Loop signs and numbers in a children's coding set each take up a single stud, 10.4 mm across and 2.4 mm high, in a 16 mm square cell between other tiles. The top carries a printed sign that a camera reads from above, so it must be smooth and 8 mm above the deck; pull-off must stay at or below 5 N for a four-year-old. A set has 13 of them, 260,000 a year, and the same blank should serve as the four corner markers, another 80,000.

One stud gives one place to hold, and three ribs 120° apart centre the tile on it as long as all three grip. Each stands 1.1 mm thick between wall and stud, and together they pinch it with 0.04 mm interference on the diameter. I estimate 2 to 4 N to pull it off. The force grows with the interference: at 0.05 mm it reaches up to 5 N, the limit, and a stud 0.04 mm undersize is loose. Studs and ribs must therefore be tuned in their tools until the interference is right to 0.01 mm.

A round outline of 15.8 mm looks the same however it is turned, and clears its neighbours by 0.2 mm. The price is that the tile can turn on its stud, so the reading software has to accept a sign at any angle.

It is an ABS moulding with 1.5 mm walls and top. The rib ends slope over 1.2 mm of height to catch a stud that is off centre. One mould makes tiles and markers; only the print differs.

The model, in build123d:

```python
"""Round tile."""

from build123d import *

PITCH = 16
GAP = 0.2  # every outline is this much under its grid size
CORNER_R = (PITCH - GAP) / 2
PLATE_H = 8
TILE_EDGE_R = 0.8
STUD_D = 10.4
STUD_H = 2.4
DRAFT = 0.5  # the upright faces lean by this, except the ribs' up to STUD_H, which are plumb
WALL = 1.5
RIB = 1.1
TILE_GRIP = 0.04
GRIP_Z = 0.2  # the ribs end this far above the rim
LEAD_IN = 0.3
TILE_LEAD_IN = (0.6, 1.2)  # wide and high, so that a tile laid askew finds its stud before it grips
ROOT_R = 0.4  # inside corners


def outline(columns, rows, inset=0):
    """Plan of a block on the stud grid: a circle, an oval or a rounded rectangle."""
    width, length, radius = columns * PITCH - GAP - 2 * inset, rows * PITCH - GAP - 2 * inset, CORNER_R - inset
    with BuildSketch() as plan:
        if columns == 1:
            Circle(radius)
        elif rows == 1:
            SlotOverall(width, length)
        else:
            RectangleRounded(width, length, radius)
    return plan.sketch


def hollow(plan, depth, root_r=ROOT_R):
    """The room that a core leaves: drafted, and rounded at its end."""
    with BuildPart() as room:
        extrude(plan, amount=depth, taper=DRAFT)
        if root_r:
            fillet(room.faces().sort_by(Axis.Z)[-1].edges(), root_r)
    return room.part


def grip_rib(grip, top, lead_in=(LEAD_IN, LEAD_IN)):
    """A rib from the wall at +x to the stud at the origin."""
    tip, root = (STUD_D - grip) / 2, CORNER_R - WALL / 2
    with BuildPart() as rib:
        with BuildSketch(Plane.XY.offset(STUD_H)) as section:
            with Locations(((tip + root) / 2, 0)):
                Rectangle(root - tip, RIB)
        extrude(amount=top - STUD_H, taper=-DRAFT)
        extrude(section.sketch, amount=GRIP_Z - STUD_H)
        foot = rib.faces().sort_by(Axis.Z)[0]
        chamfer(foot.edges().sort_by(Axis.X)[0], *lead_in, reference=foot)
    return rib.part


columns = 1
ribs = [(0, angle, TILE_GRIP) for angle in (90, 210, 330)]

ceiling = PLATE_H - WALL
with BuildPart() as body:
    extrude(outline(columns, 1), amount=PLATE_H, taper=DRAFT)
    fillet(body.faces().sort_by(Axis.Z)[-1].edges(), TILE_EDGE_R)
    add(hollow(outline(columns, 1, WALL), ceiling), mode=Mode.SUBTRACT)
    for x, angle, grip in ribs:
        with Locations(Location((x, 0, 0), (0, 0, angle))):
            add(grip_rib(grip, ceiling, TILE_LEAD_IN))

result = body.part
```
